- Job: carries one steered wheel of a mobile robot and turns it about a vertical axis. 400 a year.
- Heights are measured up from the top face of the wheel's bracket, which has a 24 mm bore, 3 deep, and six M5 threads on a 49 mm circle.
- Bearings: 25 × 47 × 12 at 18 to 30, and 20 × 42 × 12 at 74 to 86.
- Between them sits a steering gear with a 20 mm bore and a hub that fills the space. It drives through a low key, 6 × 4 × 28.
- Above 96: an encoder ring of 18 mm bore and a slip ring with a 12 mm spigot. Both must turn with the part.
- Two leads, 5 and 4 mm thick, run down the middle from the slip ring to the wheel.
- Loads: 900 N upward, 620 N sideways at the floor, 182 mm below the bracket's face, and 40 N m of steering torque.
- A seal runs just under the lower bearing. Floors are dry.

The side force at the floor governs. It bends the spindle with 620 × 0.206 = 128 N m at the middle of the lower bearing. The key's seat and the step from 25 to 20 mm, both above that bearing's middle, come out about equally weak. At the step, 115 N m on a 20 mm section with a 12 mm bore gives about 168 MPa. Quenched and tempered 42CrMo4 carries that with room for the notch effect.

I turn it from bar, with both bearing seats in one chucking so that they run true. The diameters fall from the 60 mm flange upward, so everything slides on from the top. The 25 mm seat ends at 29.5, half a millimetre inside the bearing. A locknut on M20 × 1 therefore clamps upper ring, gear hub and lower ring against the 31 mm shoulder.

The 12 mm bore passes both leads side by side and takes the slip ring's spigot. One 4 mm notch in the top end drives both encoder ring and slip ring.

The part in CadQuery (millimetres):

```python
"""Spindle."""

import cadquery as cq

CLEAR = {3: 3.4, 4: 4.5, 5: 5.5, 6: 6.6, 8: 9, 10: 11}
LEAD_IN = 0.5
SLIP = 0.04
FLANGE_D, FLANGE_T, FLANGE_PCD, SPINDLE_PILOT, SPINDLE_BORE = 60, 8, 49, 24, 12
LOWER_BEARING = 18
STEER_FACE = (52, 72)
SPINDLE_KEY = (6, 4, 28)
SPINDLE_NOTCH, SPINDLE_TOP = (4, 97), 102  # wide, from: it drives the encoder's ring and the slip ring

pilot_r = (SPINDLE_PILOT - SLIP) / 2
flange_r = FLANGE_D / 2
bore_r = SPINDLE_BORE / 2
c = LEAD_IN

# Half the section (r, z); its outer corners are chamfered.
section = [
    (bore_r + c, -2.5),
    (pilot_r - c, -2.5),
    (pilot_r, -2.5 + c),
    (pilot_r, 0),
    (flange_r - c, 0),
    (flange_r, c),
    (flange_r, FLANGE_T - c),
    (flange_r - c, FLANGE_T),
    (15.5, FLANGE_T),
    (15.5, LOWER_BEARING - c),
    (15.5 - c, LOWER_BEARING),
    (12.5, LOWER_BEARING),
    (12.5, 29.5 - c),
    (12.5 - c, 29.5),
    (10, 29.5),
    (10, 94 - 0.4),  # a smaller chamfer on the 1 mm shoulder
    (10 - 0.4, 94),
    (9, 94),
    (9, SPINDLE_TOP - c),
    (9 - c, SPINDLE_TOP),
    (bore_r + c, SPINDLE_TOP),
    (bore_r, SPINDLE_TOP - c),
    (bore_r, -2.5 + c),
]

spindle = cq.Workplane("XZ").polyline(section).close().revolve(360, (0, 0, 0), (0, 1, 0))

# The slot for a parallel key, on the +x side
key_seat = (
    cq.Workplane("YZ", origin=(20 / 2 - 0.6 * SPINDLE_KEY[1], 0, STEER_FACE[0] + 4))
    .slot2D(SPINDLE_KEY[2], SPINDLE_KEY[0], 90)
    .extrude(SPINDLE_KEY[1])
)

notch = (
    cq.Workplane("XY", origin=(0, 0, SPINDLE_NOTCH[1]))
    .box(10, SPINDLE_NOTCH[0], SPINDLE_TOP - SPINDLE_NOTCH[1], centered=(False, True, False))
)

flange_holes = (
    cq.Workplane("XY")
    .polarArray(FLANGE_PCD / 2, 30, 360, 6)
    .circle(CLEAR[5] / 2)
    .extrude(FLANGE_T)
)

result = spindle.cut(key_seat).cut(notch).cut(flange_holes)
```
